- Encloses an upright geared motor in oil, on a seabed instrument.
- Datum: the underside of the upper cap's flange. The motor hangs from it: 36 mm across, 112 mm long.
- Upper and lower caps each enter by a 47.92 mm spigot, 14 mm long, with one O-ring of 2.5 mm cord on a 44 mm groove root. The upper cap is of aluminium, the lower one of acetal.
- Each cap has three 3.4 mm holes on a 27 mm radius, 120° apart, through a 10 mm flange. The lower flange is 60 mm across.
- The lower cap is wired while off its seat, so spare lead must fold up beside the motor's narrower tail.
- The oil is 0.2 bar above the sea, at any depth to 6,000 m.
- A flat wall stands 45 mm from the axis.
- Three a year.

Oil balances the sea, so the wall holds back only 0.2 bar: 0.02 × 24 / 6 = 0.08 MPa. Its own shrinkage loads it more. At 6,000 m and 2 °C acetal shrinks by 0.5 %, or 0.24 mm across the bore, and the aluminium spigot by only 0.03 mm. That uses up the 0.08 mm of play, and the can grips the spigot by 0.13 mm: 0.13 / 48 × 3,000 = 8 MPa. Acetal yields at some 65 MPa, so strength doesn't call for metal, and acetal needs no guard against corrosion. The can is turned from hollow bar.

The bore is 48 mm, which squeezes the 2.5 mm cord to 2.0 mm, or by 20 %. Both mouths open at 20° over 2.5 mm, so the O-rings slide in uncut.

The screws set the wall. An M3 thread on the 27 mm radius sits in the middle of 6 mm and leaves 1.5 mm on each side, though only 0.6 mm inside it at the widened mouth. That gives an outside of 60 mm, flush with the lower flange. Each end has three such threads, 8.5 mm deep.

A length of 140 mm leaves 14 mm between the motor's tail and the lower spigot, where the leads turn before they fold up along the wall.

The model, in build123d:

```python
"""Motor can. Its origin is on the axis at the lower end, so the brief's datum lies at z = 140."""

from collections import namedtuple
from math import cos, radians, sin, tan
from build123d import *

UP = (0, 0, 1)
DOWN = (0, 0, -1)
PITCH = {3: 0.5, 4: 0.7, 5: 0.8, 6: 1, 8: 1.25}
DRILL_POINT = 140
LEAD_IN = 0.5
Drilling = namedtuple("Drilling", "kind at out d depth open thread", defaults=(False, None))


def tapped(at, out, size, depth, pitch=None, open=False):
    pitch = pitch or PITCH[size]
    core = round((size - pitch) * 20) / 20
    return Drilling("tapped", at, out, core, depth if open else depth + 3 * pitch, open, (size, pitch, depth))


def polar(radius, angle, z=0):
    return (radius * cos(radians(angle)), radius * sin(radians(angle)), z)


def facing(at, out, x=None):
    """The place at a point whose z axis points along out."""
    return Location(Plane(origin=at, x_dir=x, z_dir=out))


def bevelled(points):
    """Corners (r, z), or (r, z, chamfer), as a plain list of points."""
    result = []
    for k, (r, z, *size) in enumerate(points):
        if not size:
            result.append((r, z))
            continue
        for other in (points[k - 1], points[(k + 1) % len(points)]):
            step = Vector(other[0] - r, other[1] - z).normalized() * size[0]
            result.append((r + step.X, z + step.Y))
    return result


def half_section(points):
    with BuildSketch(Plane.XZ) as sketch:
        Polygon(*bevelled(points), align=None)
    return sketch.sketch


def hole_section(hole):
    r, depth = hole.d / 2, hole.depth
    point = r / tan(radians(DRILL_POINT / 2)) if hole.kind in ("blind", "tapped") and not hole.open else 0
    if hole.kind == "sink":
        return [(0, 0), (0, -r), (r, 0)]
    if hole.kind == "seat":
        return [(0, 0), (0, -depth), (r, -depth), (r, -LEAD_IN), (r + LEAD_IN, 0)]
    if hole.thread:
        size, _, length = hole.thread
        beyond = [(r, -depth), (r, -length)] if length < depth else []
        return [(0, 0), (0, -depth - point), *beyond, (size / 2, -length), (size / 2, 0)]
    return [(0, 0), (0, -depth - point), (r, -depth), (r, 0)]


def drill(holes):
    """Cuts the holes out of the piece that is being built."""
    for hole in holes:
        cutter = Solid.revolve(half_section(hole_section(hole)).face(), 360, Axis.Z)
        add(facing(hole.at, hole.out) * cutter, mode=Mode.SUBTRACT)


Housing = namedtuple("Housing", "d bore length flange spigot cord screw screw_angles")
MOTOR_CAN = Housing(60, 48, 140, 10, 14, 2.5, 3, (90, 210, 330))
RAMP_L, RAMP_ANGLE = {3.5: 3, 2.5: 2.5}, 20  # the O-rings' lead-in, to ISO 3601-2


def screw_circle(housing):
    return (housing.d + housing.bore) / 4


def tube_section(housing, collar=()):
    inner, outer = housing.bore / 2, housing.d / 2
    ramp = RAMP_L[housing.cord]
    mouth = inner + ramp * tan(radians(RAMP_ANGLE))
    return [(mouth, 0), (outer, 0, 0.5), *collar, (outer, housing.length, 0.5), (mouth, housing.length), (inner, housing.length - ramp), (inner, ramp)]


def tube_holes(housing):
    """The lower cap's screw holes are the upper one's, turned over about y."""
    r, depth = screw_circle(housing), 2.5 * housing.screw + 1
    return [hole for a in housing.screw_angles for hole in (tapped(polar(r, a, housing.length), UP, housing.screw, depth),
                                                            tapped(polar(r, 180 - a), DOWN, housing.screw, depth))]


section = tube_section(MOTOR_CAN)
holes = tube_holes(MOTOR_CAN)

with BuildPart() as piece:
    revolve(half_section(section), Axis.Z)
    drill(holes)

result = piece.part
```
